This is the roof and backbone of a crawler's round blasting head; everything in the head hangs on it.

- Datum: the jet rotor's axis; y to the tail.
- Swivel at the centre: 66 mm spigot, four M6 on 86.
- Relief valve at y -121: 84 spigot, four M4 on 97.
- Suction stub at y 122: 76 spigot, four M5 on 92, turned 45°.
- Hinge brackets cover x ±(83 to 121), y 84 to 181; M8 screws at x ±102, y 96 and 122.
- Arm blocks cover x ±(110 to 174), y -142 to -36; M8 from above at (±142, -95), from below at (±124, -66).
- Underneath: a rubber flange, 392 across, clamped by a ring with fourteen M5 threads on 356, the first on the x axis.
- Loads: 20 kPa of vacuum, which presses the plate down between the hinges, 195 behind the datum, and the wheels that the arm blocks carry, 289 ahead of it; 580 N upwards from the jets.
- 40 a year; wet.

Vacuum bends the plate between wheels and hinges. At 20 kPa it presses with 2.4 kN, which makes about 180 N m across the middle. On the 326 mm of metal beside the swivel's seat, 10 mm of aluminium then sees about 33 MPa, and even twice that at the seat's edge is well within the alloy's strength. The threads set the thickness: 10 mm gives an M8 screw 1.25 diameters.

I use 6061, laser-cut to a disc of 392 mm to match the rubber flange. The rim and the three spigot seats are then milled; the seats centre swivel, valve and stub. The smaller threads are cut in a jig.

Six of the fourteen flange screws fall under the hinge brackets and arm blocks. Those holes are countersunk, so the brackets lie flat. The other eight are plain 5.5 mm holes. At the arm blocks, two holes are threaded for screws from above, and two are 9 mm clear for screws from below.

The part in CadQuery (millimetres):

```python
"""Head plate."""

import math

import cadquery as cq

CLEAR = {3: 3.4, 4: 4.5, 5: 5.5, 6: 6.6, 8: 9, 10: 11}
SUNK = 2.24  # ISO 10642 head over its thread
EDGE = 0.6  # chamfer round milled plates
HINGE_Y = 195
TOWER_X = 102
CLEVIS_SCREWS = (-99, -73)
PLATE_D = 392
PLATE_T = 10
PLATE_PCD = 356
PLATE_SCREWS = 14
COVERED_SCREWS = (2, 5, 8, 9, 12, 13)  # these lie under clevises and arm blocks, and are countersunk
OMNI_X = 142
ARM_SCREW_Y = -95
ARM_UNDER_SCREW = (124, -66)
SWIVEL_PILOT_D = 66
SWIVEL_PCD = 86
VALVE_Y = -121
VALVE_PCD = 97
VALVE_PORT_D = 84
STUB_PORT_D = 76
STUB_Y = 122
STUB_PCD = 92


def circle(pcd, count, start=0):
    angles = [math.radians(start + k * 360 / count) for k in range(count)]
    return [(pcd / 2 * math.cos(a), pcd / 2 * math.sin(a)) for a in angles]


def plate_screw_places(covered):
    return [p for k, p in enumerate(circle(PLATE_PCD, PLATE_SCREWS)) if (k in COVERED_SCREWS) == covered]


SIDES = (1, -1)  # left, right

plate = cq.Workplane("XY").circle(PLATE_D / 2).extrude(PLATE_T).faces("|Z").edges().chamfer(EDGE)

for y, d, pcd, screw, start in ((0, SWIVEL_PILOT_D, SWIVEL_PCD, 6, 0), (VALVE_Y, VALVE_PORT_D, VALVE_PCD, 4, 0), (STUB_Y, STUB_PORT_D, STUB_PCD, 5, 45)):
    plate = (
        plate.faces(">Z").workplane(origin=(0, y, PLATE_T))
        .hole(d)
        .pushPoints(circle(pcd, 4, start)).hole(screw)  # tapped
    )

plate = (
    plate.faces(">Z").workplane(origin=(0, 0, PLATE_T))
    .pushPoints([(s * TOWER_X, HINGE_Y + y) for s in SIDES for y in CLEVIS_SCREWS] + [(s * OMNI_X, ARM_SCREW_Y) for s in SIDES])
    .hole(8)  # M8
    .pushPoints([(s * ARM_UNDER_SCREW[0], ARM_UNDER_SCREW[1]) for s in SIDES])
    .hole(CLEAR[8])
    .pushPoints(plate_screw_places(covered=False))
    .hole(CLEAR[5])
    .pushPoints(plate_screw_places(covered=True))
    .cskHole(CLEAR[5], SUNK * 5, 90)
)

result = plate
```
